Two bulkheads in a submarine's dry chassis stand 36 mm apart, face to face, on four M4 threaded rods. A 30 mm pillar is already on each rod. Please design the piece that makes up the rest, so that the nuts at the rods' ends clamp the whole stack.

Measured from the axis of the surrounding tube, which is 123 mm inside, the rods are at 54 mm to each side on the centreline, and at 38 mm to each side and 41 mm down. A battery's flank stands 30.5 mm from the centre, next to the lower pair, and carries a foam strip 2 mm thick that faces these rods. The nuts are only nipped up: count on 200 N a rod. It is dry in there, apart from condensation. Yearly need: 8,000.

36 less 30 leaves 6 mm, so that is the length. What remains to choose is the section and how to make it.

I use ABS tube, 8 mm outside and 4.4 mm inside, sawn to length. A mould for so simple a ring would earn nothing, and plastic cannot short a chafed wire. The bore slips over the M4 rod with 0.4 mm of play.

The ring's area is π/4 x (8² - 4.4²) = 35 mm², so 200 N presses on it with 5.7 MPa, low enough for ABS to hold without creeping much. On the lower rods its outside reaches 55.9 + 4 = 59.9 mm from the axis, inside the tube's 61.5, and its inner side stays 3.5 mm from the battery and 1.5 mm from the foam strip.

CAD program (CadQuery, mm):

```python
"""Pillar 6."""

import cadquery as cq

PILLAR, PILLAR_LENGTHS = (8, 4.4), (60, 30, 6, 2)

outside, bore = PILLAR

result = cq.Workplane("XY").circle(outside / 2).circle(bore / 2).extrude(PILLAR_LENGTHS[2])
```
